The back of a prosthetic hand has an opening through which its cords and springs are reached, and this part closes it. Positions run from the wrist's centre: x to the thumb, y to the back, z to the fingers. The opening spans x −29.5 to 24.5 and z 30 to 76 in a curved surface about 22 mm from the middle plane. Round it the palm is sunk 1.25 mm to form a ledge, which reaches x −31.5 to 26.5 and z 20.5 to 83.5. One M2.5 screw comes from the palm side and stands 4 mm out past (−2, 16, 76), leaning 12° off y, in a hole 8.8 mm across that notches the ledge; another enters from the back at x 0, z 24.3. A knob 11 mm across turns at x −21.6, z 60.8, with a 13 mm collar whose top lies at y 13.4 and a rubber ring, 12 mm outside, at y 16.2. The cover must keep the knob in and give the ring a bore to rub on. It meets knocks and rain; 200 a year.

The hand's back is doubly curved and sized to its wearer, which suits printing in PA12. The shell is 1.2 mm thick and continues the hand's surface, with 0.2 mm round its edge for paint and fit. It rests on a ledge of the palm, so knocks go into the palm and not the screws.

Two bosses grow inward. One, 6.4 mm across, follows the leaning screw and takes a melted-in M2.5 insert, so no screw head shows there. The other surrounds the knob with an 11.4 mm bore. The rubber ring is squeezed 0.3 mm a side in it, which holds the knob where it is set. A flared mouth leads the ring in when the cover is closed. The boss ends 0.3 mm above the knob's collar, and so traps the knob without another fastener.

The second screw's head sits on a flat, 5.2 mm across, cut into the curve.

CAD program (build123d, mm):

```python
"""Back cover. Closes the back of the hand."""

import math
from functools import cache
from itertools import accumulate
from build123d import *

GAP = 0.3  # between sintered pieces that pass each other
SEAT = 0.2  # between sintered pieces that sit in each other
UP = (Align.CENTER, Align.CENTER, Align.MIN)
DOWN = (Align.CENTER, Align.CENTER, Align.MAX)
PALM_ROWS = [(19, -24.3, 24.3, -24.3, 24.3, 2, 2), (28, -25, 25.5, -23.5, 23.5, 2.05, 2.05), (42, -29, 28, -23.5, 22.5, 2.4, 2.4), (58, -35, 29, -21, 22, 2.7, 3),
             (73, -39, 30.5, -15.5, 22.3, 3.1, 4), (86, -40.5, 32, -13.5, 22.5, 3.5, 4.8), (100, -41, 33, -13.5, 22.5, 3.5, 4.8)]
COVER_OUTLINE = [(-8, 20.5), (8, 20.5), (23, 27), (26.5, 52), (26.5, 73), (22, 83.5), (-7, 83.5), (-31.5, 71), (-31.5, 55), (-21, 30)]  # (x, z)
COVER_WALL = 1.2
BOSS_RADIUS = 3.2
COVER_LAND = 4.5
PALM_SCREW, PALM_SCREW_WAY = (-6, -14.5, 81), (0.12, 1, -0.17)  # it slants to pass between the mounts of two fingers in the palm
COVER_BOSS = 31
LOCK = (-21.6, 60.8)
KNOB_D = 11
KNOB = (13.4, 20.8)
HUB_D = 38
HUB_SCREWS = (-114, -66, 90)
HUB_SCREW_Z = 24.3


def turned(point, angle, about=(0, 0)):
    """A point of a plane, turned counter-clockwise."""
    u, v, a = point[0] - about[0], point[1] - about[1], math.radians(angle)
    return about[0] + u * math.cos(a) - v * math.sin(a), about[1] + u * math.sin(a) + v * math.cos(a)


def polar(radius, angle, about=(0, 0)):
    return turned((about[0] + radius, about[1]), angle, about)


def section(z, x0, x1, y0, y1, fullness, back=None, count=24):
    """A closed outline at height z; fullness 2 is an ellipse, 5 nearly square; back: that of the +y half, if it differs."""
    points = []
    for k in range(count):
        c, s = polar(1, 30 + 360 * k / count)
        n = back if back and s > 0 else fullness
        r = (abs(c) ** n + abs(s) ** n) ** (-1 / n)
        points.append(Vector((x0 + x1 + (x1 - x0) * r * c) / 2, (y0 + y1 + (y1 - y0) * r * s) / 2, z))
    return Wire([Edge.make_spline(points, periodic=True, parameters=list(range(count + 1)))])


def even(rows, count):
    """Rows at even steps, on curves that pass through the given ones and never overshoot them."""
    steps = [math.hypot(b[0] - a[0], max(abs(v - u) for u, v in zip(a[1:5], b[1:5]))) for a, b in zip(rows, rows[1:])]
    rates = [[(v - u) / h for u, v in zip(a, b)] for a, b, h in zip(rows, rows[1:], steps)]
    slopes = [rates[0], *([2 * p * q / (p + q) if p * q > 0 else 0 for p, q in zip(a, b)] for a, b in zip(rates, rates[1:])), rates[-1]]
    starts, out = [0, *accumulate(steps)], []
    for i in range(count):
        s = i * starts[-1] / (count - 1)
        k = max(j for j in range(len(steps)) if starts[j] <= s)
        t, h = (s - starts[k]) / steps[k], steps[k]
        out.append([(1 + 2 * t) * (1 - t) ** 2 * a + t * (1 - t) ** 2 * h * p + t * t * (3 - 2 * t) * b + t * t * (t - 1) * h * q
                    for a, b, p, q in zip(rows[k], rows[k + 1], slopes[k], slopes[k + 1])])
    return out


def skin(rows, inset=0, end=None, count=16):
    """A smooth solid along z through rows, made smaller all round by inset; end (z, y) closes it with a dome."""
    rows = [(z, x0 + inset, x1 - inset, y0 + inset, y1 - inset, *n) for z, x0, x1, y0, y1, *n in rows]
    if end:
        z, x0, x1, y0, y1, n = rows[-1]
        x, y = (x0 + x1) / 2, (y0 + y1) / 2
        for size, rise in ((0.85, 0.42), (0.65, 0.72), (0.4, 0.91), (0.12, 1)):
            middle = y + (end[1] - y) * rise
            rows.append((z + (end[0] - inset - z) * rise, x + (x0 - x) * size, x + (x1 - x) * size, middle + (y0 - y) * size, middle + (y1 - y) * size, n))
    return Solid.make_loft([section(*row) for row in even(rows, count + 10 * bool(end))])


def backward(point, y, way=1):
    """The place of a screw or hole that runs along y through the point (x, z)."""
    return Location(Plane((point[0], y, point[1]), x_dir=(1, 0, 0), z_dir=(0, way, 0)))


def palm_screw(depth):
    """On the axis of the cover's screw in the palm, facing out of the palm."""
    inward = Vector(PALM_SCREW_WAY).normalized()
    return Location(Plane(Vector(PALM_SCREW) + inward * depth, z_dir=-inward))


def radial(angle, radius, z):
    return Location(Plane((*polar(radius, angle), z), x_dir=(0, 0, 1), z_dir=(*polar(1, angle), 0)))


@cache
def palm_skin(inset=0):
    return skin(PALM_ROWS, inset)


def cover_zone(grow=0):
    with BuildPart() as zone:
        with BuildSketch(Plane.XZ.offset(-6)) as outline:
            Polygon(*COVER_OUTLINE, align=None)
            fillet(outline.vertices(), 6)
            if grow:
                offset(amount=grow)
        extrude(amount=-30)
    return zone.part


with BuildPart() as hollow:
    add(palm_skin(COVER_WALL))
    with Locations(palm_screw(COVER_BOSS)):
        Cylinder(BOSS_RADIUS, 12, align=DOWN, mode=Mode.SUBTRACT)
    with Locations(backward(LOCK, KNOB[0] + GAP)):
        Cylinder(KNOB_D / 2 + 1.6, 12, align=UP, mode=Mode.SUBTRACT)
with BuildPart() as cover:
    add(palm_skin())
    add(cover_zone(-0.2), mode=Mode.INTERSECT)
    add(hollow.part, mode=Mode.SUBTRACT)
    with Locations(palm_screw(COVER_BOSS)):
        Cylinder(3.5 / 2, 5.5, align=DOWN, mode=Mode.SUBTRACT)  # heat-set insert M2.5
    with Locations(radial(HUB_SCREWS[2], HUB_D / 2 + COVER_LAND, HUB_SCREW_Z)):
        Cylinder(2.9 / 2, 5, align=DOWN, mode=Mode.SUBTRACT)
        Cylinder(5.2 / 2, 5, align=UP, mode=Mode.SUBTRACT)
    with Locations(backward(LOCK, KNOB[0])):
        Cylinder(KNOB_D / 2 + SEAT, 12, align=UP, mode=Mode.SUBTRACT)
        Cone(KNOB_D / 2 + 0.9, KNOB_D / 2, 0.9, align=UP, mode=Mode.SUBTRACT)

result = cover.part
```
